- Body and air cylinder of a magnetic gripper; carries the lifted blank.
- Datum: cap's seat, z = 0. Mounting face z = 53; plan 100 mm square.
- Top: central M10, four M6 on 80 mm square. Back: four M6 on 60 x 40, centred at z = 26.5.
- Front: two G1/8 ports, and a T-slot at z = 21 (mouth 5.4, inside 6.5, lips 2.7, depth 6).
- Below: a cap threaded M95 x 1.5 from z = −10.5 to −5.1, then a 96 mm mouth sealed by a 92 x 2 O-ring.
- Inside: a piston, 85 mm bore, stroke 24; seal from z = 17.3 lowered. Raised: rubber stop at 32, rim at 47.3.
- Its 4 mm key (−135°, z = −10.3 lowered) stops it turning; lower air must pass its guide band to a notch at −45°. Front: −90°.
- 4 bar; 3,800 N on the cap.
- 400 a year, without casting tools.

Without casting tools, the housing is cut from 6061-T6 billet: turned, hollowed and squared on the mill, then anodised for the sliding seal.

The bore is blind, so there is no joint to seal at the top. Its roof lies at z = 48, which clears the raised rim by 0.7 mm. A 26 mm boss reaches down to z = 32. It meets the piston's rubber and leaves 2 mm under the M10's 19 mm core, so no air escapes there.

The slot leaves 1.5 mm of wall to the bore. A 97 mm waist between the flanges opens the four top M6 holes right through.

Two half-round grooves run up the bore, one for the key and one to carry the lower port's air past the guide band. They end at z = 16.2, in a shallow ramped recess, below the lowered seal. Throttles of 1.5 mm (lower) and 2 mm (upper) lead from the ports into the bore.

The part in CadQuery (millimetres):

```python
"""Housing."""

import math
import cadquery as cq

HEIGHT = 70  # gripping face to mounting face
BORE = 85  # H8
STROKE = 24
DRILL_POINT = 140  # of blind holes that have no flat bottom
TAP_LEAD = 2.5  # pitches that a tap runs on past the full thread
LEAD_IN = 20  # degrees, wherever a seal enters
M6 = (6, 1, 5)
M10 = (10, 1.5, 8.5)
G1_8 = (9.728, 0.907, 8.8)  # ISO 228 pipe thread G1/8
M95 = (95, 1.5, 93.5)  # ISO 261 fine thread between cap and housing
CAP_H = 17
MOUTH_D = 96
SIDE = 100
CORNER_D = 128
BODY_H = HEIGHT - CAP_H
LOWER_T = 26.5
UPPER_T = 14
WAIST_D = 97
WAIST_R = 0.5
SPIGOT_L = 12.7
SPIGOT_CHAMFER = 1.2
COLLAR_D, COLLAR_L = MOUTH_D - 0.2, 1.7  # backs the O-ring
GLAND_D, GLAND_W = 92.9, 2.7  # O-ring groove, which is also the thread's run-out
BORE_LEAD = 2
ROOF_T = 5
BOSS_D, BOSS_T = 26, 21  # keeps the M10 blind and stops the piston
BOSS_R = 1
ROOF_Z, BOSS_Z = BODY_H - ROOF_T, BODY_H - BOSS_T
CENTRE_THREAD, CENTRE_DRILL = 13, 19  # depths of the central M10: full thread, core
TOP_PITCH = 80  # four M6 through the upper flange
BACK_PITCH = (60, 40)  # four M6 in the back face
BACK_THREAD, BACK_DRILL = 10, 14  # full thread, core
PORT_X = 30
PORT_INSET = 7  # from the top and from the underside
PORT_Z = (PORT_INSET, BODY_H - PORT_INSET)  # off, on
PORT_THREAD, PORT_DRILL = 8, 12  # full thread for an ISO 1179 stud, core
ORIFICES = [(1.5, PORT_Z[0], 20), (2, ROOF_Z - 0.2, 24)]  # diameter, height, depth: off, on
AIRWAY = (3.5, BORE / 2, -45)  # diameter, radius, angle: leads the lower port's air down past the guide band
KEYWAY = (5, BORE / 2 - 0.4, -135)  # keeps the piston from turning, so that a bar magnet always faces the sensor slot
KEY_D, KEY_Z = 4, 6.7  # the key that runs in it, and its height above the gripping face
GROOVE_END = KEY_Z + KEY_D / 2 + STROKE + 0.5 - CAP_H
RECESS_W, RECESS_DEPTH = 0.6, 0.4  # round the bore, so that the seal passes the grooves' ends on a ramp as it goes in
SLOT_Z = 21  # the usual T-slot for cylinder switches
SLOT_MOUTH, SLOT_LIP = 5.4, 2.7
SLOT_W, SLOT_DEPTH = 6.5, 6
LEAD = math.tan(math.radians(LEAD_IN))


def point_length(d):
    """Length of a drill's point."""
    return d / 2 / math.tan(math.radians(DRILL_POINT / 2))


def tap_depth(size, full):
    """How deep the tap goes to leave this much full thread."""
    return full + TAP_LEAD * size[1]


def tapped_hole(size, full, core_depth, flat=False):
    """A blind thread over its drilled core, going down from the origin."""
    major, core, depth = size[0] / 2, size[2] / 2, tap_depth(size, full)
    return (
        cq.Workplane("XZ")
        .polyline([(0, 0), (0, -core_depth - (0 if flat else point_length(size[2]))), (core, -core_depth),
                   (core, -depth), (major, -depth), (major, 0)])
        .close()
        .revolve(360, (0, 0, 0), (0, 1, 0))
    )


def corners(body, *points):
    """The turned body's edges at these points (radius, height) of its section."""
    return body.edges().filter(
        lambda e: e.geomType() == "CIRCLE"
        and any(math.dist((e.radius(), e.Center().z), p) < 0.01 for p in points)
    )


rim, waist, bore, end = CORNER_D / 2, WAIST_D / 2, BORE / 2, -SPIGOT_L
upper, gland, thread = BODY_H - UPPER_T, -COLLAR_L - GLAND_W, M95[0] / 2
high, low, ramp = GROOVE_END, GROOVE_END - RECESS_W, RECESS_DEPTH / LEAD
centre_hole = tapped_hole(M10, CENTRE_THREAD, CENTRE_DRILL, flat=True)
back_hole = tapped_hole(M6, BACK_THREAD, BACK_DRILL)
port = tapped_hole(G1_8, PORT_THREAD, PORT_DRILL, flat=True)

housing = (
    cq.Workplane("XZ")
    .polyline([
        (0, BODY_H), (0, BOSS_Z), (BOSS_D / 2, BOSS_Z), (BOSS_D / 2, ROOF_Z), (bore, ROOF_Z),  # roof
        (bore, high + ramp), (bore + RECESS_DEPTH, high), (bore + RECESS_DEPTH, low), (bore, low - ramp),  # recess
        (bore, end + BORE_LEAD), (bore + BORE_LEAD * LEAD, end),  # lead-in
        (thread - SPIGOT_CHAMFER, end), (thread, end + SPIGOT_CHAMFER), (thread, gland),  # spigot
        (GLAND_D / 2, gland), (GLAND_D / 2, -COLLAR_L), (COLLAR_D / 2, -COLLAR_L), (COLLAR_D / 2, 0),
        (rim, 0), (rim, LOWER_T), (waist, LOWER_T), (waist, upper), (rim, upper), (rim, BODY_H),  # flanges
    ])
    .close()
    .revolve(360, (0, 0, 0), (0, 1, 0))
)
housing = corners(housing, (waist, LOWER_T), (waist, upper)).fillet(WAIST_R)
housing = corners(housing, (BOSS_D / 2, ROOF_Z), (bore, ROOF_Z)).fillet(BOSS_R)
housing = housing.intersect(cq.Workplane("XY").box(SIDE, SIDE, 2 * HEIGHT))  # four flats

# airway and keyway
for d, radius, angle in (AIRWAY, KEYWAY):
    housing = housing.cut(
        cq.Workplane("XY", origin=(0, 0, end))
        .polarArray(radius, angle, 360, 1)
        .circle(d / 2)
        .extrude(GROOVE_END - end)
    )

# sensor slot
housing = housing.cut(
    cq.Workplane("YZ")
    .moveTo(-SIDE / 2, SLOT_Z)
    .rect(SLOT_DEPTH, SLOT_MOUTH, centered=(False, True))
    .extrude(SIDE / 2, both=True)
    .moveTo(-SIDE / 2 + SLOT_LIP, SLOT_Z)
    .rect(SLOT_DEPTH - SLOT_LIP, SLOT_W, centered=(False, True))
    .extrude(SIDE / 2, both=True)
)

# mounting threads on top
housing = housing.cut(centre_hole.translate((0, 0, BODY_H))).cut(
    cq.Workplane("XY", origin=(0, 0, BODY_H))
    .rarray(TOP_PITCH, TOP_PITCH, 2, 2)
    .circle(M6[0] / 2)
    .extrude(-UPPER_T)
)

# side mounting
housing = housing.cut(
    cq.Workplane(cq.Plane((0, SIDE / 2, BODY_H / 2), (-1, 0, 0), (0, 1, 0)))
    .rarray(*BACK_PITCH, 2, 2)
    .eachpoint(lambda loc: back_hole.val().moved(loc), True)
)

# air ports
front = cq.Workplane("XZ", origin=(0, -SIDE / 2, 0))
housing = housing.cut(
    front.pushPoints([(PORT_X, z) for z in PORT_Z])
    .eachpoint(lambda loc: port.val().moved(loc), True)
)
for d, z, depth in ORIFICES:
    housing = housing.cut(
        front.pushPoints([(PORT_X, z)]).circle(d / 2).extrude(-depth, combine=False)
    )

result = housing
```
